Carries torque along the inside of a robot's forearm, from a motor's gear at the rear to the wrist's gears in front. Positions count from the rear end of the rear gear.

- Gears: two pinions with 25 mm keyed bores, made 0.03 mm small and shrunk on warm, and 72 mm pitch diameter, at 0 to 25 mm and 755 to 780 mm.
- Ball bearings 6205 (25 mm bore): at 35 to 50 mm and 730 to 745 mm.
- Lip seals for a 25 mm shaft: at 52.5 to 59.5 mm and 720.5 to 727.5 mm.
- Loose spacers fill the gaps between gears and bearings.
- The walls' passages are 34 mm wide.
- Torque 20 Nm continuous and 55 Nm peak, reversing, up to 3,100 rpm.
- Oil at both ends, dry between the seals.
- Quantity: 600 a year.

Every neighbour has a 25 mm bore and spacers set the distances, so the shaft needs no shoulders. It is a 780 mm length of 42CrMo4 bar, ground centreless to 25.01 mm for a light press in the bearings. Parts go on from either end, and nothing is turned but the chamfers.

Plain bar is too soft for the seals. Their lips rub at 4 m/s, which asks for about 55 HRC, and quenched and tempered bar has about 30. So it is induction hardened to 55 HRC, about 1 mm deep, at 50 to 62 mm and 718 to 730 mm, ahead of the grinding. The ends stay soft, for the milling of the keyseats.

Strength is ample: 55 Nm gives about 20 MPa of torsion at the keyseats, and the pinion's 1.6 kN, 30 mm outside the bearing, bends the shaft with 32 MPa. Speed matters more over such a length. Between bearing centres 695 mm apart, the first whirling speed is about 6,200 rpm, twice the running speed.

Each end has a milled keyseat 20 mm long, 8 mm wide and 4 mm deep, centred under its pinion. It stops 2.5 mm short of the gear's faces, so the key can't slip out and the bearing seats stay whole. The keyseats are 0.03 mm narrow to grip the keys.

CAD program (FreeCAD, mm):

```python
"""A5 connecting shaft."""

import FreeCAD as App
import Part
from FreeCAD import Vector

FOREARM_LENGTH = 1025
KEYS = {25: (8, 7, 4, 3.3, 20)}


def key_outline(d, z, press=0):
    width, _, depth, _, length = KEYS[d]
    x = d / 2 - depth
    radius = (width - press) / 2
    run = length / 2 - radius
    a, b = Vector(x, -radius, z - run), Vector(x, -radius, z + run)
    c, e = Vector(x, radius, z + run), Vector(x, radius, z - run)
    edges = [
        Part.LineSegment(a, b).toShape(),
        Part.Arc(b, Vector(x, 0, z + length / 2), c).toShape(),
        Part.LineSegment(c, e).toShape(),
        Part.Arc(e, Vector(x, 0, z - length / 2), a).toShape(),
    ]
    return Part.Face(Part.Wire(edges))


HUB_PRESS = 0.03  # of hubs that are shrunk on warm, in the open, and of keys in their P9 seats
ARM_REAR = -235
ARM_FRONT = 450
HOUSING_WALL = 25
HOUSING_FLOOR = ARM_FRONT - FOREARM_LENGTH + HOUSING_WALL
GEAR_WIDTH = 25
SPACERS = {"Spacer": 10}
A5_GEAR_X = HOUSING_FLOOR + SPACERS["Spacer"]
REAR_GEAR_X = ARM_REAR - FOREARM_LENGTH - SPACERS["Spacer"] - GEAR_WIDTH
K5 = 0.01


def make_connecting_shaft(d, rear, front, edge=0.5):
    length = front - rear
    shaft = Part.makeCylinder((d + K5) / 2, length)
    rims = [e for e in shaft.Edges if isinstance(e.Curve, Part.Circle)]
    shaft = shaft.makeChamfer(edge, rims)
    keyseats = [key_outline(d, z, HUB_PRESS).extrude(Vector(10, 0, 0))
                for z in (GEAR_WIDTH / 2, length - GEAR_WIDTH / 2)]
    return shaft.cut(keyseats)


# Induction hardened to 55 HRC under the seals, at 50 to 62 and 718 to 730 from the rear end, before grinding
result = make_connecting_shaft(25, REAR_GEAR_X, A5_GEAR_X + GEAR_WIDTH)
Part.show(result)
```
